- Drives the output gear of a small aircraft servo, so it carries the highest tooth load in the train: 63 N when the output is jammed.
- It turns on a fixed, hardened 1.2 mm pin, both ways, at about 300 rpm.
- Output gear: brass, 23 teeth, module 0.4, 25 degrees, shift -0.4, axis 6.0 mm away. Measured up from this pinion's underside, it spans 1.70 to 4.50 mm.
- A brass wheel with a round 3.0 mm hole sits on it from 0 to 1.35 mm and feeds in 0.1 N m.
- Another gear ends 0.05 mm below; a fixed boss faces it at 4.70 mm.
- A wall surrounds the upper end, 4.5 mm across.
- Greased for life, 100,000 a year.

Thirty teeth fill the 6.0 mm centres at module 0.4, which leaves 7 for this pinion. With so few, the roots are the concern. The 25 degree angle and a shift of +0.4 broaden them and keep 0.45 mm of steel outside the bore. 63 N on a 2.8 mm face is 63 / (2.8 x 0.4) = 56 MPa before the tooth-form factor, modest for case-hardened 16MnCr5. The hard case is there for wear.

The teeth are hobbed over the full 4.65 mm and turned down to 3.03 mm for the wheel's seat. The 0.03 mm of interference is 1 percent of the hole, beyond brass's elastic limit, so the seven hard stubs bed into the wheel. They must pass 0.1 N m / 1.5 mm = 67 N, which a test has to confirm.

The full teeth start at 1.35 mm and cover the output gear's whole face. The 1.22 mm bore runs on the pin.

The model, in CadQuery:

```python
"""Third pinion."""

import cadquery as cq
from math import acos, atan2, cos, hypot, pi, radians, sin, tan

THIRD_FACE = 1.35
LAST_MODULE = 0.4
LAST_ANGLE = 25  # 25 degrees gives the brass teeth broad roots
LAST_SHIFT = 0.4
LAST_PINION = 7
LAST_PINION_D = 3.79
BACKLASH, DEDENDUM, HOB_TIP_R = 0.05, 1.25, 0.3  # in modules; the backlash comes off each gear
PIN_D = 1.2
RUN = 0.02
PRESS = 0.03
PIN_BORE = PIN_D + RUN
BREAK = 0.1  # chamfer on turned edges
THIRD_SEAT = 3.0
THIRD_PINION_L = 4.65


def polar(r, angle):
    return r * cos(angle), r * sin(angle)


def toothed(module, angle, teeth, shift, tip_d):
    """The outline of a hobbed involute gear, with a tooth on +X."""
    alpha, pitch = radians(angle), 2 * pi / teeth
    radius, corner = module * teeth / 2, module * HOB_TIP_R
    base = radius * cos(alpha)
    # The centre of the hob's corner: under the pitch circle, and beside the middle of the gap
    depth = module * (DEDENDUM - shift) - corner
    aside = module * (pi / 4 + BACKLASH / 2 - DEDENDUM * tan(alpha)) - corner * (1 - sin(alpha)) / cos(alpha)
    root, flank, parts = [], [], (0, 0.25, 0.5, 0.75, 1)
    for part in parts:
        slope = part * (pi / 2 - alpha)
        x, y = depth * tan(slope) + corner * sin(slope), radius - depth - corner * cos(slope)
        root.append((hypot(x, y), pitch / 2 - atan2(x, y) + (depth * tan(slope) - aside) / radius))
    at_base = (pi / 2 + 2 * shift * tan(alpha) - BACKLASH) / teeth + tan(alpha) - alpha
    first, last = (tan(acos(base / r)) for r in (root[-1][0], tip_d / 2))
    for part in parts[1:]:
        roll = first + part * (last - first)
        flank.append((base * hypot(1, roll), at_base - roll + atan2(roll, 1)))
    profile = root + flank
    root_r, tip_r = root[0][0], flank[-1][0]

    # Up one side, over the tip, down the other side and along the root to the next tooth
    tooth = [(r, -half) for r, half in profile] + [(tip_r, 0)] + profile[::-1] + [(root_r, pitch / 2)]
    points = [polar(r, a + k * pitch) for k in range(teeth) for r, a in tooth]
    points.append(points[0])
    outline = cq.Workplane("XY").moveTo(*points[0])
    for k in range(1, len(points), 2):
        outline = outline.threePointArc(points[k], points[k + 1])
    return outline.close()


length = THIRD_PINION_L
seat_d = THIRD_SEAT
seat_l = THIRD_FACE
bore_d = PIN_BORE
seat_r, tip_r = (seat_d + PRESS) / 2, LAST_PINION_D / 2

teeth = toothed(LAST_MODULE, LAST_ANGLE, LAST_PINION, LAST_SHIFT, LAST_PINION_D + BREAK / 5).extrude(length)

result = (
    cq.Workplane("XZ")
    .polyline([
        (bore_d / 2, BREAK),
        (bore_d / 2 + BREAK, 0),
        (seat_r - BREAK, 0),
        (seat_r, BREAK),
        (seat_r, seat_l),
        (tip_r, seat_l),
        (tip_r, length),
        (bore_d / 2, length),
    ])
    .close()
    .revolve(360, (0, 0, 0), (0, 1, 0))
    .intersect(teeth)
)
```
